- Cools five power devices, about 40 W together (estimate), in air flowing along y. Tied to a live 400 V circuit.
- Datum: x from the device mounting face, toward the devices; y from the sink's front end, 1 before the row; z from the board.
- Device holes M3 at z 19, y 9, 27, 42, 57 and 79. The row fills y 1 to 90. Bodies sit on an insulating pad 0.3 thick, and with screw heads reach x 7.7 and z 25.2.
- Behind the face: a capacitor at x -13, and a round choke, 22 across, centred at x -22.5, z 11.5.
- Device side: an 18 high choke under the front end, a card at x 27.5, and a tall choke from y 83, x 10 on.
- A board screw at x 14.5, y 38 needs a driver from above.
- An insulating film hangs at z 28.1 or higher.
- The board screws on from below. 100,000 a year.

With air along the row, every fin can run the same way, so an extrusion of aluminium 6063-T6 suits. It is sawn to 91 mm, just over the row's length.

The spine is 4 thick, enough for tapped M3 threads. Four fins on its back are 7 to 4.5 long. They shorten downward to stay 3 mm from the round choke. The device screws end between two fins.

Little room is left behind, so the rest of the surface goes over the devices. A roof 1.3 thick reaches to x 23.5 and carries six hanging ribs, 3.5 deep. They add about 3300 mm² in the main air stream and clear the screw heads by 0.8. The top is at z 27.2, 0.9 under the film.

A mill notches the roof for the tall choke and opens an 8 mm hole for the screwdriver. A foot 4 high takes two M3 screws from the board. Its lower front edge is set back 1.5 from the mounting face, away from the devices' leads.

The part in FreeCAD (millimetres):

```python
"""Heat sink. The brief's datum lies at x 4, y 92, z 0 here."""

import FreeCAD as App
import Part
from FreeCAD import Vector

BOARD_SCREWS = [(-26, 9), (26, 9), (18.5, 130), (3, 200.5), (-11, 240.5), (-6.5, 56)]
SINK_Y, SINK_X, SINK_H, SPINE, FIN_T, FIN_PITCH = (92, 183), 4, 27.2, 4, 1, 4.4
FINS = (7, 5, 4.5, 4.5)  # lengths from the top; they stay 3 from the round choke
ROOF_X, ROOF_T, RIB_L, RIB_PITCH, RIBS = 27.5, 1.3, 3.5, 2.8, 6  # the sink's roof, with ribs that hang into the air stream
ROOF_NOTCH, NOTCH_R, DRIVER_HOLE = (10.5, 174), 3.5, 8  # clear of the tall choke; way to a board screw
SINK_SCREWS, DEVICE_Z = [(-2.5, 110), (-2.5, 140)], 19
PAD_T = 0.3
DEVICE_X = SINK_X + PAD_T
PLACES = {"Q1": (DEVICE_X, 149), "Q2": (DEVICE_X, 101), "Q3": (DEVICE_X, 119), "D1": (DEVICE_X, 171), "D2": (DEVICE_X, 134)}


def about(middle, size):
    return middle - size / 2, middle + size / 2


def sink_section():
    back, tip, roof = SINK_X - SPINE, SINK_X - SPINE - FINS[0], SINK_H - ROOF_T
    corners = [(tip, SINK_H), (tip, roof), (back, roof)]
    for k, length in enumerate(FINS):  # the device screws end between two fins
        low, high = about(DEVICE_Z + (0.5 - k) * FIN_PITCH, FIN_T)
        corners += [(back, high), (back - length, high), (back - length, low), (back, low)]
    corners += [(back, SPINE), (tip, SPINE), (tip, 0), (SINK_X - 1.5, 0), (SINK_X, 3), (SINK_X, roof)]  # the foot is set back from the leads
    for k in reversed(range(RIBS)):
        x = ROOF_X - k * RIB_PITCH
        corners += [(x - FIN_T, roof), (x - FIN_T, roof - RIB_L), (x, roof - RIB_L), (x, roof if k else SINK_H)]
    return corners


def round_edges(shape, direction, radius):
    """Fillet all edges of a prism that run along the direction."""
    edges = [e for e in shape.Edges if abs(e.tangentAt(e.FirstParameter).dot(direction)) > 0.99]
    return shape.makeFillet(radius, edges)


corners = sink_section()
section = Part.Face(Part.makePolygon([Vector(x, SINK_Y[0], z) for x, z in corners + corners[:1]]))
sink = section.extrude(Vector(0, SINK_Y[1] - SINK_Y[0], 0))
sink = round_edges(sink, Vector(0, 1, 0), 0.4)

device_holes = [
    Part.makeCylinder(1.5, SPINE, Vector(SINK_X - SPINE, y, DEVICE_Z), Vector(1, 0, 0))
    for _, y in PLACES.values()
]
screw_holes = [Part.makeCylinder(1.5, SPINE, Vector(x, y, 0)) for x, y in SINK_SCREWS]

rib_end = SINK_H - ROOF_T - RIB_L
roof_notch = Part.makeBox(ROOF_X, ROOF_X, ROOF_T + RIB_L, Vector(*ROOF_NOTCH, rib_end))
roof_notch = round_edges(roof_notch, Vector(0, 0, 1), NOTCH_R)
driver_hole = Part.makeCylinder(DRIVER_HOLE / 2, ROOF_T + RIB_L, Vector(*BOARD_SCREWS[2], rib_end))

result = sink
for cutter in device_holes + screw_holes + [roof_notch, driver_hole]:
    result = result.cut(cutter)
result = result.removeSplitter()
Part.show(result)
```
